Two of these stand-offs, 114 mm apart, carry a nest plate of 14 mm phenolic laminate under a moving aluminium plate. A screwdriver pushes the nest upwards between them with 260 N, and because it also works up to 38 mm behind their common line, one stand-off can see about 235 N. The facing surfaces of the plates lie 15 mm apart, and a round seat 2 mm deep will be cut in the laminate to suit the part. An M5 screw runs up through the laminate and the stand-off's axis into the upper plate. A neighbouring block limits the part to 70 mm across. It can be seen from the front of the machine. With two per module, 120 a year are needed.

A slim post would carry 235 N easily; the laminate decides the size. A 60 mm base shortens the free span of the nest between the two stand-offs from 114 mm at the centres to 54 mm. It also spreads the M5 screw's 2 kN clamp over about 2,800 mm², or 0.7 MPa.

Less is needed against the aluminium plate, so the piece narrows to 41 mm at the top. The skirt is a straight cone for the first 9 mm and then runs into a curved crown. That curve is for looks.

The height is 17 mm: the 15 mm gap and the 2 mm seat. The shape is fully round, so it is turned and drilled 5.5 mm from 6061 bar with its base outward, and parted at the top. The top is then faced to height in jaws bored to the skirt. This way round, the taper draws the base against the floor of the jaws, which keeps both ends parallel; the other way round, the skirt's 21° a side would squeeze the piece out of them. It is polished because it shows.

CAD program (build123d, mm):

```python
"""Dome. A stand-off: the nest is screwed to the carrier plate through it, and it takes the screwdriver's thrust."""

from build123d import *

CLEARANCE = {3: 3.4, 5: 5.5, 8: 8.5}
LEAD_IN = 0.3
NEST_T = 14
JAW_T = 12
BLOCK_H = 18
BLOCK_SINK = 3
BLOCK_Z = JAW_T + NEST_T - BLOCK_SINK
DOME_D = 60
DOME_TOP_D = 41
DOME_SINK = 2
DOME_KNEE = (26.5, 9)  # where the cone turns into the crown
DOME_Z = JAW_T + NEST_T - DOME_SINK
DOME_H = BLOCK_Z + BLOCK_H - DOME_Z


def from_below(points, z=0):
    return [Location((x, y, z), (180, 0, 0)) for x, y in points]


def dome_section():
    with BuildSketch(Plane.XZ) as half:
        with BuildLine():
            skirt = Line((DOME_D / 2, 0), DOME_KNEE)
            TangentArc(DOME_KNEE, (DOME_TOP_D / 2, DOME_H), tangent=skirt % 1)
            Polyline((DOME_TOP_D / 2, DOME_H), (0, DOME_H), (0, 0), (DOME_D / 2, 0))
        make_face()
    return half.sketch


with BuildPart() as dome:
    revolve(dome_section(), Axis.Z)
    with Locations(from_below([(0, 0)])):
        CounterSinkHole(CLEARANCE[5] / 2, CLEARANCE[5] / 2 + LEAD_IN, counter_sink_angle=90)

result = dome.part
```
